Two of these carry the lid of a household cleaning robot, 600,000 a year; each holds a 2 x 20 mm dowel pin on which a 12 mm wide lid arm with a 2.1 mm bore swings through 96°. Measured from the pin's axis, the block stands on a deck 3 mm below, in a recess 20.6 mm wide that runs from 16.4 mm ahead to 3.9 mm behind, is held by two 2.2 mm screws 9 mm ahead and 3.3 mm to either side of the middle, and stays under a panel 5 mm above, while the arm dips 14.5 mm below the pin through a slot in the deck that starts 4.5 mm ahead. If someone leans on the open lid, its edge presses the panel down 8 mm ahead of the pin and pulls the pin up, each with about 160 N.

The two 160 N forces are opposite and only 8 mm apart, so the block should balance them within itself and leave the screws only their moment. Two cheeks, 3.7 mm thick and 12.6 mm apart, hold the pin and run forward under the panel with 0.2 mm to spare. The panel bends onto them and the push meets the pull there.

Each cheek takes 80 N from the pin over 2 × 3.7 mm, about 11 MPa, which acetal bears. The pin presses into a 1.98 mm hole, so the arm turns on the pin and the pin stays still.

A 2 mm floor joins the cheeks and takes the screws between them. It is cut through from 4.5 mm ahead of the pin to the rear edge, so the arm can dip. Injection moulding forms the block in a plain two-part tool, with one side core for the pin hole.

CAD program (build123d, mm):

```python
"""Hinge block."""

from build123d import *

WALL = 2.0
DRAFT, STEEP = 1.0, 0.6
CLEAR = {2.2: 2.5, 2.9: 3.2}
SNUG = 0.04
SIDES = (1, -1)
SKIN = 2.5
TOP = 79.5
UNDER = TOP - SKIN
HINGE_X, HINGE_Y, HINGE_Z = 81, -38, 72
HINGE_SEAT = 69
NECK_W = 12
HINGE_GAP = NECK_W + 0.6
HINGE_W = 20
HINGE_SCREWS = [(HINGE_X + side * 3.3, HINGE_Y - 9) for side in SIDES]
ALONG_X = Plane.YZ


def rect(x0, x1, y0, y1, r=0.0):
    with BuildSketch() as sketch:
        with Locations(((x0 + x1) / 2, (y0 + y1) / 2)):
            RectangleRounded(abs(x1 - x0), abs(y1 - y0), r) if r else Rectangle(abs(x1 - x0), abs(y1 - y0))
    return sketch.sketch


def disc(r, x=0.0, y=0.0):
    with BuildSketch() as sketch:
        with Locations((x, y)):
            Circle(r)
    return sketch.sketch


def discs(r, places):
    return Sketch([disc(r, x, y).face() for x, y in places])


def prism(outline, z0, z1, slope=0.0, on=Plane.XY):
    """The outline at z0, extruded to z1 and narrowing that way by the draft."""
    solids = []
    for face in outline.faces():
        solid = Solid.extrude(Pos(0, 0, z0) * face, (0, 0, z1 - z0))
        if slope:
            walls = [f for f in solid.faces() if abs(f.normal_at().Z) < 0.5]
            solid = solid.draft(walls, Plane((0, 0, z0), z_dir=(0, 0, z1 - z0)), slope)
        solids.append(on.location * solid)
    return Part(solids)


def pad(outline, z0, z1, slope=0.0, on=Plane.XY):
    add(prism(outline, z0, z1, slope, on))


def pocket(outline, z0, z1, slope=0.0, on=Plane.XY):
    add(prism(outline, z0, z1, slope, on), mode=Mode.SUBTRACT)


def clearance(places, z0, z1, size):
    pocket(discs(CLEAR[size] / 2, places), z0, z1, -STEEP if z1 - z0 > 4 else 0)


# About its pin
seat = HINGE_SEAT - HINGE_Z
with BuildPart() as block:
    pad(rect(-HINGE_W / 2, HINGE_W / 2, -16, 3.4, 0.6), seat, seat + WALL)
    # The cheeks back the panel where the open lid bears on it.
    for side in SIDES:
        pad(rect(side * HINGE_GAP / 2, side * HINGE_W / 2, -16, 3.4, 0.6), seat + WALL, UNDER - HINGE_Z - 0.2, DRAFT)
    pocket(rect(-HINGE_GAP / 2, HINGE_GAP / 2, -4.5, 4), seat, seat + WALL)
    pocket(disc(1 - SNUG / 4), -HINGE_W, HINGE_W, on=ALONG_X)
    clearance([(x - HINGE_X, y - HINGE_Y) for x, y in HINGE_SCREWS], seat, 0, 2.2)

result = block.part
```
